This is the fixed lower half of the waist bearing's housing in a desktop robot arm, and it also ends the waist's swing. Heights are from its underside, which rests in an 82.05 mm well with 1.5 mm of wall left to centre it: the 50 × 66 × 8 bearing starts at 4 mm, with an outer ring open to 60.4 mm and a turning inner ring of 55.6 mm, and six M3 screws on a 72 mm circle pass up into a ring above, with a 3 mm dowel at 30° on that circle to fix the angle. A 54 mm disc turns between 1 and 4 mm, with a tab reaching 29.5 mm from the axis and 8° to each side; it must be stopped 136° either way from the front, against 2.3 N m. Yearly need: 400.

The bearing's pocket and the centring rim must share one axis, so this is a turned piece of 6061, 82 mm across and 6 mm thick. The pocket is 66.01 mm wide and 2 mm deep, and its land ends at 62.4 mm, so that it carries the outer ring only.

The stop is what remains after milling a way for the tab. The way runs 144° to each side of the front, which is 136° plus the tab's half angle, and leaves a 72° lug at the rear. The lug reaches in to a 55 mm bore and lies 0.5 mm below the bearing's land, clear of the inner ring. Tab and lug overlap by 2 × 2.5 mm; 2.3 N m at 28.5 mm is 81 N, or 16 MPa. The cutter's 1.6 mm corners start at 29.6 mm radius, just outside the tab.

The dowel is pressed in here, and the screws pass through 3.4 mm holes.

The model, in CadQuery:

```python
"""Waist seat."""

import math
import cadquery as cq


def polar(length, angle, origin=(0, 0)):
    return origin[0] + length * math.cos(math.radians(angle)), origin[1] + length * math.sin(math.radians(angle))


def circle_of(diameter, count, first=0):
    return [polar(diameter / 2, first + k * 360 / count) for k in range(count)]


WAIST_RANGE = (-136, 136)
EDGE = 0.3  # edge break and lead-in
SLIDE = 0.01  # play of a bearing ring that is pushed home by hand
M3_CLEAR = 3.4
DOWEL = 3
SLEW_OD = 66
SEAT_OD, SEAT_T, SEAT_DEPTH = 82, 6, 2
RING_LIP = 62.4
HOUSING_BORE = SLEW_OD + SLIDE
RING_CIRCLE = 72
RING_SCREWS = circle_of(RING_CIRCLE, 6)
RING_DOWEL = polar(RING_CIRCLE / 2, 30)
TAB_HALF = 8
LUG_BORE, LUG_SUNK, LUG_CORNER = 55, 0.5, 1.6


def tab_way():
    """The room in the seat through which the disc's tab swings; what is left at the rear is the lug."""
    inner, end = LUG_BORE / 2 - 2, WAIST_RANGE[1] + TAB_HALF
    return (
        cq.Workplane("XY")
        .moveTo(*polar(inner, end))
        .lineTo(*polar(RING_LIP / 2, end))
        .threePointArc((RING_LIP / 2, 0), polar(RING_LIP / 2, -end))
        .lineTo(*polar(inner, -end))
        .threePointArc((inner, 0), polar(inner, end))
        .close()
        .extrude(SEAT_T)
        .edges("|Z")
        .edges("<X")
        .fillet(LUG_CORNER)
    )


way = tab_way()
seat = (
    cq.Workplane("XY")
    .circle(SEAT_OD / 2)
    .extrude(SEAT_T)
    .faces("<Z")
    .edges()
    .chamfer(EDGE)
    .faces(">Z")
    .workplane(origin=(0, 0, SEAT_T))
    .cboreHole(LUG_BORE, HOUSING_BORE, SEAT_DEPTH)
    .faces(">Z")
    .workplane(origin=(0, 0, SEAT_T))
    .hole(RING_LIP, SEAT_DEPTH + LUG_SUNK)
    .faces(">Z")
    .edges()
    .chamfer(EDGE)
    .cut(way)
    .faces(">Z")
    .workplane(origin=(0, 0, SEAT_T))
    .pushPoints(RING_SCREWS)
    .hole(M3_CLEAR)
    .faces(">Z")
    .workplane(origin=(0, 0, SEAT_T))
    .pushPoints([RING_DOWEL])
    .cskHole(DOWEL, DOWEL + 2 * EDGE, 90)
)

result = seat
```
